Two of these rods, 2,000 a year in all, join the pistons of a pneumatic cylinder to its end plate and guide it in 16 mm lined bushes. From the front end face, the rod sits 3 mm deep in a plate seat, 15 mm across for one rod and 15.5 mm for the other, under an M8 screw, and when retracted its wiper begins at 16.5 mm; at 163 mm a shoulder meets a stack with 12 mm bores, whose blind end is at 179.5 mm and which an M6 screw clamps against up to 1.4 kN of pull at each forward stop. An O-ring in the stack seals on the rod from 171 to 173 mm. The wiper and rod seal, with lips 15.4 mm across, slide on over the front end, the rod must be held while its screws are turned, and at full stroke it carries 17 N at 150 mm beyond its front bush, with its rear support 46 mm behind.

Seals and lined bushes want a hard, smooth barrel, so the rod is C45, turned, ground to 15.96 mm, then chromed and polished to 15.98 mm. The pilot at the rear is masked, as the same 0.02 mm of chrome would take up all its play in the 12 mm bores. At full stroke 17 N bends it about 0.04 mm.

The front 11.5 mm is a neck of 14.96 mm. It fits the plate's 15 mm seat and has about 0.5 mm of play in the 15.5 mm one, where the rod settles to its bore, and it is thinner than the seal lips. Two flats, 13 mm apart, are cut on this neck, so the lips slide over their edges without touching. A 20° cone then opens the lips onto the barrel, and it ends before the wiper's place when retracted.

At the rear, an 11.98 mm pilot 16 mm long centres the stack. It ends 0.5 mm short of the blind bore, so the screw clamps the stack against the shoulder and not against the rod's end. The M8 thread is 17 mm deep and the M6 thread 14 mm.

The part in CadQuery (millimetres):

```python
"""Rod."""

import math
import cadquery as cq

stroke = 100
rod_d = 16
cover_t = 10
plate_gap = 12
edge = 0.3
drill_point = 118
clip_depth = 4
seat_ds, seat_depth = (15, 15.5), 3  # the near rod is located, the far one settles to the bores
rod_screw = 8
guide_l = 33
bumper_t = 3
bumper_seat_depth = 2
pilot_d = 12
pilot_l = 16
piston_screw = 6
rod_ground_d, pilot_play = rod_d - 0.04, 0.02  # 15.98 (f7) once chromed and polished
rod_neck_d, rod_neck_l = seat_ds[0] - 0.04, 11.5  # thinner than the lips of rod seal and wiper (15.4), which pass the flats untouched
seal_lead = (0.5, 1.4)  # 20 degrees, from the neck up to the rod and at the pilot's tip
flats_af, flats_z, flats_w = 13, 4, 7  # on the neck, to hold a rod while its screws are turned
rod_front_tap, rod_front_drill, rod_rear_tap, rod_rear_drill = 17, 21, 14, 17  # depths
rod_x = -plate_gap - seat_depth
guide_x = cover_t + clip_depth
bumper_x = guide_x + guide_l - bumper_seat_depth
holder_x = bumper_x + bumper_t + stroke
rod_shoulder = holder_x - rod_x
rod_l = rod_shoulder + pilot_l
tap_drill = {2.5: 2.05, 4: 3.3, 5: 4.2, 6: 5, 8: 6.8}


def point_l(d):
    """Length of a drill's point."""
    return d / 2 / math.tan(math.radians(drill_point / 2))


def half_section(points):
    """A turned outline of (radius, z), ready to revolve about z."""
    return cq.Workplane("XZ").polyline(points).close()


def drilled(d, depth, thread=0, thread_depth=0):
    """What a drill, and a tap after it, take away below z = 0."""
    mouth = [(thread / 2, 0), (thread / 2, -thread_depth), (d / 2, -thread_depth)] if thread else [(d / 2, 0)]
    outline = half_section([(0, 0), *mouth, (d / 2, -depth), (0, -depth - point_l(d))])
    return outline.revolve(360, (0, 0, 0), (0, 1, 0))


rod_r, neck_r, pilot_r = rod_ground_d / 2, rod_neck_d / 2, (pilot_d - pilot_play) / 2
rod = half_section([(0, 0), (neck_r - edge, 0), (neck_r, edge), (neck_r, rod_neck_l), (rod_r, rod_neck_l + seal_lead[1]), (rod_r, rod_shoulder), (pilot_r, rod_shoulder),
                    (pilot_r, rod_l - seal_lead[1]), (pilot_r - seal_lead[0], rod_l), (0, rod_l)]).revolve(360, (0, 0, 0), (0, 1, 0))
flats = (
    cq.Workplane("XY", origin=(0, 0, flats_z))
    .rarray(flats_af + rod_d, 1, 2, 1)
    .rect(rod_d, rod_d)
    .extrude(flats_w)
)
front_hole = drilled(tap_drill[rod_screw], rod_front_drill, rod_screw, rod_front_tap).rotate((0, 0, 0), (1, 0, 0), 180)
rear_hole = drilled(tap_drill[piston_screw], rod_rear_drill, piston_screw, rod_rear_tap).translate((0, 0, rod_l))

result = rod.cut(flats).cut(front_hole).cut(rear_hole)
```
